A sheet-metal housing stands at each side of a machine, open towards the middle because a moving bridge passes through. The open edge needs stiffening and has to hold one side of the roof. Origin: lower front corner; y to the rear, z up.

- The housing's 1.5 mm outer strip is 785 mm deep and 575 mm high. Its front upper corner has a radius of 300 mm, its rear upper corner one of 3 mm.
- The bridge needs free passage from y = 180 to 760, up to z = 480 mm.
- The roof's flange is held by M4 screws at y = 345, 545 and 745, 12 mm below the top, driven from the middle of the machine. Nobody can reach behind.
- The roof weighs 5 kg, and someone may lean on it with 200 N; each side takes half.
- Hands touch the edges. 300 a year.

A flat frame, welded to the strip's edge, turns it into an angle section without any folding round the 300 mm shoulder. It is cut by laser from 1.5 mm DC01 in one piece: two uprights and a top, open below.

The band is 22 mm wide. Its rear upright ends at y = 763, 3 mm clear of the bridge's passage. The inner curve has a radius of 278 mm, so the width stays the same round the shoulder.

Three 5.4 mm holes take M4 clinch nuts, pressed in while the frame is loose, so the roof's screws need no second spanner. Half of the roof and the leaning load is about 125 N, or 42 N a screw.

The frame is flat, so the same blank serves the opposite housing with its other face inwards. For that reason, and for the hands, the edges of both faces are broken by 0.3 mm.

The part in build123d (millimetres):

```python
"""Housing rim, drawn lying flat: x runs to the rear (the brief's y), y runs up (its z), and z goes through the sheet."""

import math
from build123d import *

DEPTH = 785
HEIGHT = 1470
SHEET, BEND_R = 1.5, 1.5
RAW_EDGE = 0.3  # cut edges of sheet, plate and tube that a hand meets are broken by this much before coating
FRAME_TOP = 780
BED_TUBE = 100
BED_T = 15
BED_Z = FRAME_TOP + BED_TUBE + BED_T
HOUSING_H, HOUSING_R, RIM = HEIGHT - BED_Z, 300, 22
ROOF_Y = 305
ROOF_L = DEPTH - ROOF_Y
ROOF_SCREW_Y, ROOF_SCREW_DOWN = (-200, 0, 200), 12
CLINCH_HOLE = 5.4
UP = (0, 0, 1)
DOWN = (0, 0, -1)


def blend(before, corner, after, radius):
    """Start, middle and end of the arc that rounds a corner."""
    u, v = (before - corner).normalized(), (after - corner).normalized()
    half = math.radians(u.get_angle(v)) / 2
    leg = radius / math.tan(half)
    return corner + u * leg, corner + (u + v).normalized() * (radius / math.sin(half) - radius), corner + v * leg


def outline(corners, mode=Mode.ADD):
    """A face from corners (x, y) or (x, y, radius)."""
    points = [Vector(c[0], c[1]) for c in corners]
    arcs = [blend(points[k - 1], p, points[(k + 1) % len(points)], c[2]) if c[2:] else (p, None, p) for k, (p, c) in enumerate(zip(points, corners))]
    edges = []
    for arc, following in zip(arcs, arcs[1:] + arcs[:1]):
        if arc[1] is not None:
            edges.append(Edge.make_three_point_arc(*arc))
        if (following[0] - arc[2]).length > 1e-6:
            edges.append(Edge.make_line(arc[2], following[0]))
    face = Face(Wire(edges))
    add(face if face.normal_at().Z > 0 else -face, mode=mode)


def dressed(blank, *ways):
    """Breaks the cut edges of the outermost faces that look along each way."""
    with BuildPart() as p:
        add(blank)
        for way in (Axis((0, 0, 0), way) for way in ways):
            edges = [edge for face in p.faces().filter_by(way).group_by(way)[-1] for edge in face.edges() if not edge.is_closed]
            bends = [face for face in p.faces().filter_by(GeomType.CYLINDER) if abs(face.axis_of_rotation.direction.dot(way.direction)) < 0.5]
            chamfer([edge for edge in edges if not any(edge in bend.edges() for bend in bends)], RAW_EDGE)
    return p.part


def rim_blank():
    """Stiffens the open inner side of a housing, and carries the roof."""
    with BuildPart() as p:
        with BuildSketch():
            outline([(0, 0), (RIM, 0), (RIM, HOUSING_H - RIM, HOUSING_R - RIM), (DEPTH - RIM, HOUSING_H - RIM, 5), (DEPTH - RIM, 0), (DEPTH, 0),
                     (DEPTH, HOUSING_H, BEND_R + SHEET), (0, HOUSING_H, HOUSING_R)])
            with Locations(*[(ROOF_Y + ROOF_L / 2 + y, HOUSING_H - ROOF_SCREW_DOWN) for y in ROOF_SCREW_Y]):
                Circle(CLINCH_HOLE / 2, mode=Mode.SUBTRACT)
        extrude(amount=SHEET)
    return p.part


result = dressed(rim_blank(), DOWN, UP)
```
